Two of these guide the plunger of an oxygen control valve, 8 mm apart on its axis, so 4,000 are needed a year. The plunger's 3.97 mm shank passes through the middle and its faces clamp the spring out to a radius of 4 mm, while the rim lies in an 18 mm bore and is clamped outside a radius of 8 mm. The plunger lifts up to 0.4 mm from the flat position and moves constantly while regulating, without lubricant, in oxygen at up to 1 MPa and 5 to 50 °C; it must not shift sideways, and each spring should push back with 3 to 4 N at full lift, so that the lift follows the magnet's current.

Guiding without rubbing, and pushing back as the plunger lifts, are both jobs for a slotted disc. It is laser-cut from hard 301 strip, 0.2 mm thick, 17.95 mm across, with a 4 mm hole.

Two pairs of arc slots, 1.6 mm wide, lie on radii of 4.95 and 7.35 mm, turned by 90° to each other. Between them they leave four arms 0.8 mm wide. These bend easily along the axis but are stiff sideways, being four times as wide as they are thick. The slots reach from a radius of 4.15 mm, just outside the clamped hub, to 8.15 mm, at the clamped rim, so they use all the room between.

The arms stretch as they bend, so the force rises faster than the lift, to an estimated 3.4 N at 0.4 mm. The slot ends then see an estimated 705 MPa. That is why the strip is hard, and why a life test is needed.

The part in build123d (millimetres):

```python
"""Flat spring."""

from build123d import *

LEAF_D, LEAF_T, LEAF_HOLE, LEAF_SLOT_W = 17.95, 0.2, 4, 1.6  # its four arms stiffen as they stretch: 3.4 N at full lift
LEAF_ROWS = [(4.95, 0, 151), (7.35, 90, 161)]  # two slots in each: radius, middle, arc
LEAF_SLOTS = [(radius, middle + turn, arc) for radius, middle, arc in LEAF_ROWS for turn in (0, 180)]

with BuildPart() as leaf:
    with BuildSketch():
        Circle(LEAF_D / 2)
        Circle(LEAF_HOLE / 2, mode=Mode.SUBTRACT)
        for radius, middle, span in LEAF_SLOTS:
            with BuildLine(mode=Mode.PRIVATE):
                arc = CenterArc((0, 0), radius, middle - span / 2, span)
            SlotArc(arc, LEAF_SLOT_W, mode=Mode.SUBTRACT)
    extrude(amount=LEAF_T)

result = leaf.part
```
